- Carries and drives the front sprocket of one track on a small tracked vehicle. Ten a year.
- Datum: the outer face of the hull's side; plus is outward.
- Two ball bearings, 20 x 42 x 12, fill the ends of a housing from −3 to −53 mm. The axle goes in from outside, through a 26 mm hole in the hull.
- Track sprocket: bore 20, from +31.4 to +57.4 mm, keyway 6 wide; its chain runs at +35 mm. A cap on its outer face is drawn in by an M8 screw on the axis, which reaches 10 mm past that face.
- Drive sprocket inside the hull: bore 20, from −60.4 to −85.4 mm, keyway 6 wide, with its own set screw.
- Torque: 25 N m, 37.5 N m at peak.
- Worst load at the track chain: 900 N of weight and 620 N of pull, at right angles.
- Damp rooms.

The track's load hangs outside both bearings, so the section at the outer bearing decides. 900 and 620 N combine to 1,090 N, 44 mm from that bearing's middle: 48 N m, or 61 MPa in a 20 mm shaft. The peak torque passes the same section and adds 24 MPa of shear, which makes 74 MPa together. C45 carries that without hardening.

It is turned from bar. A 25 mm collar from −3 to +31.4 mm rests on the outer bearing and sets the sprocket's distance; it passes the hull's hole with 0.5 mm all round. Everything inboard is 20 mm or less, so the axle slides in from outside, and a circlip groove at −53 mm keeps it there.

The outer end stops 0.5 mm short of the sprocket's face, so the cap clamps the sprocket against the collar and not the axle's end. The M8 thread is 14 mm deep. Two closed keyseats, 3.5 mm deep, take 18 mm keys. At 37.5 N m each key carries 3.75 kN.

Bare C45 rusts in damp rooms, so the seats, the keyseats and the rest of the 20 mm length are greased as the axle goes in. The M8 thread stays free of grease, for its threadlocker. The collar stands open outside the hull, where grease would gather dust, so its round face gets a film of hard-drying wax beforehand; the 0.5 mm in the hull's hole leaves room for it. The wax is renewed whenever the track sprocket is off.

The model, in CadQuery:

```python
"""Drive axle."""

import math
import cadquery as cq

PITCH = {2: 0.4, 3: 0.5, 4: 0.7, 5: 0.8, 6: 1, 8: 1.25, 12: 1.75}  # ISO 261, coarse
CIRCLIP_GROOVE = {20: 19, 25: 23.9, 32: 30.3, 70: 67}
CIRCLIP_SLOT = {20: 1.3, 25: 1.3, 32: 1.6, 70: 2.65}
KEYS = {5: (3, 2.3), 6: (3.5, 2.8)}  # DIN 6885 by width: depth in the shaft, in the hub
CHAIN_06B = dict(pitch=9.525, roller=6.35, inside=5.7, over=10.8, pin=3.3, pin_l=13.5, plate=8.2, tooth=5.3)
CHAIN_08B = dict(pitch=12.7, roller=8.51, inside=7.75, over=14.5, pin=4.45, pin_l=17, plate=11.8, tooth=7.2)
EASE = 0.2
CENTRE_D = 2.5
HULL_W = 310
HULL_T = 3
TRACK_X = 190
AXLE_D, AXLE_SHOULDER, AXLE_KEY, KEY_L = 20, 25, 6, 18
HOUSING_L = 50
HUB_L = 26
HUB_Z = TRACK_X - HULL_W / 2 - CHAIN_08B["tooth"] / 2  # from the hull's side to the sprocket
DRIVE_X = 92
DRIVE_HUB_L = 25

AXLE_CLIP_Z = -HULL_T - HOUSING_L
DRIVE_Z = DRIVE_X - HULL_W / 2 + CHAIN_06B["tooth"] / 2


def axle_section():
    """Corners (radius, z) of half the section; z = 0 is the hull's outer face."""
    start = DRIVE_Z - DRIVE_HUB_L
    end = HUB_Z + HUB_L - 0.5
    groove_z = AXLE_CLIP_Z - CIRCLIP_SLOT[AXLE_D]
    r = AXLE_D / 2
    groove_r = CIRCLIP_GROOVE[AXLE_D] / 2
    shoulder_r = AXLE_SHOULDER / 2
    hub_r = (AXLE_D - 0.02) / 2
    return [
        (0, start + CENTRE_D / 2 * math.sqrt(3)),  # centre hole
        (CENTRE_D / 2, start),
        (r - EASE, start),
        (r, start + EASE),
        (r, groove_z - EASE),
        (r - EASE, groove_z),
        (groove_r, groove_z),
        (groove_r, AXLE_CLIP_Z),
        (r - EASE, AXLE_CLIP_Z),
        (r, AXLE_CLIP_Z + EASE),
        (r, -HULL_T),
        (shoulder_r - EASE, -HULL_T),
        (shoulder_r, -HULL_T + EASE),
        (shoulder_r, HUB_Z - EASE),
        (shoulder_r - EASE, HUB_Z),
        (hub_r, HUB_Z),
        (hub_r, end - EASE),
        (hub_r - EASE, end),
        (0, end),
    ]


def keyseats(d, width, heights):
    """DIN 6885 A seats on +x, centred at the heights."""
    floor = cq.Plane(origin=(d / 2 - KEYS[width][0], 0, 0), xDir=(0, 0, 1), normal=(1, 0, 0))
    return (
        cq.Workplane(floor)
        .pushPoints([(z, 0) for z in heights])
        .slot2D(KEY_L + 0.2, width)
        .extrude(width)
    )


def make_drive_axle():
    """Bare C45: its seats are greased as it goes in, and the collar's round face is waxed."""
    thread, depth = 8, 14
    return (
        cq.Workplane("XZ")
        .polyline(axle_section())
        .close()
        .revolve(360, (0, 0), (0, 1))
        .cut(keyseats(AXLE_D, AXLE_KEY, [HUB_Z + HUB_L / 2, DRIVE_Z - DRIVE_HUB_L / 2]))
        # A thread at its major diameter; under it the tap drill goes on.
        .faces(">Z")
        .workplane(origin=(0, 0, 0))
        .hole(thread - PITCH[thread], depth + 2 * PITCH[thread])
        .faces(">Z")
        .workplane(origin=(0, 0, 0))
        .hole(thread, depth)
    )


result = make_drive_axle()
```
